In a prosthetic leg, a rotor turns inside an aluminium body so that a seated wearer can swing the shin aside. We need the piece that keeps the rotor in.

Heights are from the floor of the body's recess. The rotor's flange, 39.94 mm across, lies between two 0.5 mm washers; the stack is 4.5 mm high and needs about 0.02 mm of end play. Above the flange the rotor is 36 mm across and passes out through your part. The body has an M44 x 1 internal thread from 4.9 mm to its rim at 9 mm, and below it a shoulder at 3.5 mm, from 40 to 44.4 mm across. An M2 set screw, 4 mm long, comes in radially at 6.7 mm through a tapped hole in the body, which is 48 mm across there.

Keep below 9.4 mm, where the next adapter tilts. Walking puts up to 100 N m of bending through the joint. It meets sweat and rain. 500 a year.

A bending moment of 100 N m lifts one edge of the flange with about 100 / 0.038 = 2.6 kN. The nut must not work loose under that, so it is tightened hard onto the body's shoulder and not onto the washers. With 80 N m the preload is about 80 / (0.15 x 0.044) = 12 kN.

A skirt, 40.2 to 42.6 mm across, reaches down to the shoulder and sees 77 MPa. The nut's inner face stands 1.02 mm higher, which leaves the washers their 0.02 mm of play at nominal sizes. Five heights add up in it: shoulder, flange, two washers and the nut's step. At 0.02 mm either way on each they can shift it by 0.1 mm, so the washers are picked by thickness until the tightened nut leaves that play.

Grade 2 titanium bears these pressures and does not rust in sweat. The ring is turned in one piece with its thread. The 36.2 mm bore clears the rotor by 0.1 mm all round. Six slots, 3 mm wide and 1.2 mm deep, take the spanner: 4 kN at 20 mm radius gives about 140 MPa on their flanks. The hole for the lock screw is drilled once the nut is tight, since its final angle is not known before. A plain 2.1 mm hole would not do: its drill would strip the body's M2 thread, whose core is 1.6 mm. So the nut's hole is M2 too: drilled 1.6 mm wide and 2.8 mm deep into the nut through the body's hole, then tapped through both with a bottoming tap. The screw has 2 mm of thread in the body and 2 mm in the nut, and the drill's point stops 0.6 mm short of the bore.

CAD program (FreeCAD, mm):

```python
"""Rotator nut. The floor of the body's recess lies at z = 45.5, and z points out of the recess."""

import math
import FreeCAD as App
import Part
from FreeCAD import Vector


def tan(degrees):
    return math.tan(math.radians(degrees))


LEAD_IN = 0.5
DOME_R = 18
RING_R = 24
RING_TOP = 54.5
ROTOR_FLOOR = 45.5
ROTOR_FLANGE = 3.5
ROTOR_WASHER = 0.5
NUT_THREAD = 44
NUT_SEAT_Z = 49
NUT_SKIRT = (40.2, 42.6)
NUT_SLOT = (3, 1.2)
NUT_SLOTS = 6
END_PLAY = 0.02
NUT_SCREW_Z, NUT_SCREW_L = 52.2, 4  # an M2 screw comes from outside, through the body, into a hole that is drilled and tapped in the tightened nut
NUT_Z = ROTOR_FLOOR + ROTOR_FLANGE + 2 * ROTOR_WASHER + END_PLAY


def turn(points, base, axis):
    """A solid of revolution from the corners of its half profile."""
    return Part.Face(Part.makePolygon(points + points[:1])).revolve(base, axis, 360)


NUT_BORE_R, NUT_START = DOME_R + 0.1, NUT_SEAT_Z + (NUT_THREAD - NUT_SKIRT[1]) / 2
ROTATOR_NUT = ((NUT_BORE_R, NUT_Z), (NUT_SKIRT[0] / 2, NUT_Z), (NUT_SKIRT[0] / 2, NUT_SEAT_Z), (NUT_SKIRT[1] / 2, NUT_SEAT_Z), (NUT_THREAD / 2, NUT_START), (NUT_THREAD / 2, RING_TOP - LEAD_IN),
               (NUT_THREAD / 2 - LEAD_IN, RING_TOP), (NUT_BORE_R, RING_TOP))
NUT_LOCK_DEPTH = NUT_THREAD / 2 + NUT_SCREW_L - RING_R
NUT_LOCK_DRILL = NUT_LOCK_DEPTH + 0.8
NUT_LOCK_HOLE = ((0, 0), (1, 0), (1, NUT_LOCK_DEPTH), (0.8, NUT_LOCK_DEPTH), (0.8, NUT_LOCK_DRILL), (0, NUT_LOCK_DRILL + 0.8 / tan(118 / 2)))  # M2, with room for the lead of a bottoming tap

nut = turn([Vector(r, 0, z) for r, z in ROTATOR_NUT], Vector(0, 0, 0), Vector(0, 0, 1))

# slots for the spanner
length, (width, depth) = NUT_THREAD / 4, NUT_SLOT
slot = Part.makeBox(length, width, depth, Vector(NUT_THREAD / 2 - length / 2, -width / 2, RING_TOP - depth))
for i in range(NUT_SLOTS):
    nut = nut.cut(slot.rotated(Vector(0, 0, 0), Vector(0, 0, 1), i * 360 / NUT_SLOTS))

mouth = Vector(0, NUT_THREAD / 2, NUT_SCREW_Z)
nut = nut.cut(turn([mouth + Vector(r, -d, 0) for r, d in NUT_LOCK_HOLE], mouth, Vector(0, -1, 0)))

result = nut
Part.show(result)
```
